Subject: nut for a lifting screw, 1,200 a year.

Four of these carry a platform with 1,000 kg on it. The screw is Tr30 x 6, right-handed, and turns at up to 100 rpm, for about 12 s at each pick-up and set-down. One nut bears 4.7 kN in work and 6.3 kN, up or down, when the drive stalls on a stop. There is no second nut to catch the load.

Datum is the underside of the aluminium carrier that stands on the nut. The carrier has a 40 mm bore, 38 deep, and four M5 threads on a 50 mm circle, the first at 45°. A grease port enters that bore from the side, 18 mm up. At the lowest stop the screw's collar comes to 11 mm below the datum, and its full thread begins level with it. At the highest stop the thread ends 26 mm above it. Under the collar sits the screw's pinion, 85 mm across, which turns with it; at the lowest stop its top is 15 mm below the datum. Dust is about, and grease is renewed only at service.

The nut slides on a steel screw under load, so I make it of phosphor bronze, turned from hollow bar. Spigot, bore and thread are cut in one chucking, which keeps the screw square to the carrier.

A 60 mm flange, 10 mm thick, lies under the carrier, so the load presses the joint together. The four M5 screws are pulled only by a stall on the lowest stop, with about 1.6 kN each. They need button heads: these are 2.75 mm high and stay 2.25 mm above the pinion there, where the 5 mm heads of cap screws would touch it. A spigot 35 mm long fits the bore. That gives 45 mm of length and, between the chamfers, 6.8 turns of thread. At the lowest stop 5.5 of them still meet the screw: about 1,400 mm² of flank. So the pressure is at most 3.4 MPa in work and 4.5 MPa at a stall.

A groove round the spigot, 4 mm wide and 1 mm deep, lies level with the carrier's port. One 3 mm hole leads the grease from it into the thread.

The part in build123d (millimetres):

```python
"""Lift nut. Lithium grease, grade 2, runs round the spigot's groove and through one hole into the thread."""

import math
from build123d import *

PINION_Z = 98
PINION_T = 20
LEAD = 6
NUT_ROOT = 31
NUT_BORE = 24
GROOVE_TIP = 2
THREAD_CHAMFER = 2  # along the axis: it trims both ends of each trapezoidal thread to its root
NUT_D, NUT_H, NUT_FLANGE, NUT_PCD = 40, 35, (60, 10), 50
GREASE_Z = 18
GREASE_GROOVE = (4, 1)
GREASE_HOLE = 3
CARRIER_Z = 136
CLEAR = {3: 3.4, 4: 4.5, 5: 5.5, 6: 6.6, 8: 9, 10: 11}
X = Vector(1, 0, 0)
Y = Vector(0, 1, 0)
UNDER = (Align.CENTER, Align.CENTER, Align.MAX)


def polar(r, angle):
    return (r * math.cos(math.radians(angle)), r * math.sin(math.radians(angle)))


def circle_of(d, count, first=0):
    return [polar(d / 2, first + k * 360 / count) for k in range(count)]


def facing(point, way, x=None):
    """A place whose z points the given way."""
    return Location(Plane(point, x_dir=x or (Y if abs(way.X) > 0.9 else X), z_dir=way))


def up(points, z=0):
    return [Pos(x, y, z) for x, y in points]


def bore(places, d, depth, lead_in=0):
    """Round holes under the places, with a chamfer at the mouth if asked."""
    with Locations(*places):
        Cylinder(d / 2, depth, align=UNDER, mode=Mode.SUBTRACT)
        if lead_in:
            Cone(d / 2, d / 2 + lead_in, lead_in, align=UNDER, mode=Mode.SUBTRACT)


def outline(points, radius=0):
    with BuildSketch() as sketch:
        Polygon(*points, align=None)
        if radius:
            fillet(sketch.vertices(), radius)
    return sketch.sketch


def half_section(profile):
    """The section of a turned piece from its (radius, z) corners."""
    return Plane.XZ * outline(profile)


def thread_groove(root_r, mouth_r):
    """One turn of a trapezoidal groove, right-handed, that starts on +x at z = 0."""
    flare = GROOVE_TIP / 2 + abs(mouth_r - root_r) * math.tan(math.radians(15))
    corners = [(root_r, 0, -GROOVE_TIP / 2), (mouth_r, 0, -flare), (mouth_r, 0, flare), (root_r, 0, GROOVE_TIP / 2)]
    return Solid.sweep(Face(Wire.make_polygon(corners)), Wire([Edge.make_helix(LEAD, LEAD, root_r)]), is_frenet=True)


NUT_BOLTS = circle_of(NUT_PCD, 4, 45)
NUT_R = NUT_D / 2 - 0.015
NUT_OUTSIDE = [(NUT_R - 1, NUT_H), (NUT_R, NUT_H - 1), (NUT_R, 0), (NUT_FLANGE[0] / 2, 0), (NUT_FLANGE[0] / 2, -NUT_FLANGE[1])]
NUT_MOUTH = NUT_ROOT / 2 + 0.2
NUT_INSIDE = [(NUT_MOUTH, NUT_H), (NUT_BORE / 2, NUT_H - THREAD_CHAMFER), (NUT_BORE / 2, THREAD_CHAMFER - NUT_FLANGE[1]), (NUT_MOUTH, -NUT_FLANGE[1])]
NUT_PHASE = (PINION_Z + PINION_T - CARRIER_Z + LEAD // 2) % LEAD  # its groove lies on the screw's ridge
GREASE_RING = (NUT_R - GREASE_GROOVE[1], GREASE_Z - GREASE_GROOVE[0] / 2, GREASE_Z + GREASE_GROOVE[0] / 2)  # radius, from, to
GREASE_WAY = facing((-NUT_R, 0, GREASE_Z), -X)

groove, (r, low, high) = thread_groove(NUT_ROOT / 2, NUT_BORE / 2 - 0.5), GREASE_RING
channel = [(NUT_R, low), (r, low), (r, high), (NUT_R, high)]
with BuildPart() as part:
    revolve(half_section([*NUT_INSIDE, *NUT_OUTSIDE[:1:-1], *channel, *NUT_OUTSIDE[1::-1]]), Axis.Z)
    for z in range(NUT_PHASE - 3 * LEAD, NUT_H + LEAD, LEAD):
        add(Pos(0, 0, z) * groove, mode=Mode.SUBTRACT)
    bore(up(NUT_BOLTS), CLEAR[5], NUT_FLANGE[1])
    bore([GREASE_WAY], GREASE_HOLE, NUT_R - NUT_BORE / 2 + 1)

result = part.part
```
